- Running wheel of a light solar robot that darts a few centimetres at a time over desks and smooth floors.
- Two a robot, 100 a year.
- Datum: wheel centre, inner face.
- A plywood spacer disc, 20 mm across, is glued to the inner face and must sit concentric.
- A brass spigot, 2.38 mm across, enters the centre from that face by 2 mm.
- The pair is driven with up to 10.2 mN·m and carries 0.42 N. Take a friction coefficient of 0.5 on the floor.
- The robot has a 100 g limit, so the pair should stay under 30 g.
- No moulds can be paid for.

The diameter follows from grip. The pair holds at most 0.5 × 0.42 = 0.21 N on the floor. At 89 mm across, the full torque pushes with 10.2 / 44.5 = 0.23 N, about as much as the grip can take. A much smaller wheel would spin at each start.

I cut it by laser from 3 mm plywood. That gives about 18.7 cm³, or 13 g a wheel. Acrylic would weigh 22 g and break the limit for the pair. The wood also takes glue well.

The centre hole is 2.45 mm, drilled in a jig because a laser's cut tapers. It leaves 0.07 mm on the spigot. The laser also engraves a ring 20.4 mm across and 0.3 mm deep. It shows as an even line round the spacer when that sits true.

CAD program (CadQuery, mm):

```python
"""Wheel. The outer face lies on z = 0; the inner face, the brief's datum, is on top at z = 3."""

import cadquery as cq

PLY = 3
WHEEL_D = 89
WHEEL_HOLE = 2.45
MARK_D, MARK_W, MARK_DEPTH = 20.4, 0.15, 0.3  # ring that shows where the spacer is glued


def ring(outside, bore, length, z=0):
    return (
        cq.Workplane("XY", origin=(0, 0, z))
        .circle(outside / 2)
        .circle(bore / 2)
        .extrude(length)
    )


wheel = ring(WHEEL_D, WHEEL_HOLE, PLY).cut(
    ring(MARK_D + MARK_W, MARK_D - MARK_W, MARK_DEPTH, z=PLY - MARK_DEPTH)
)

result = wheel
```
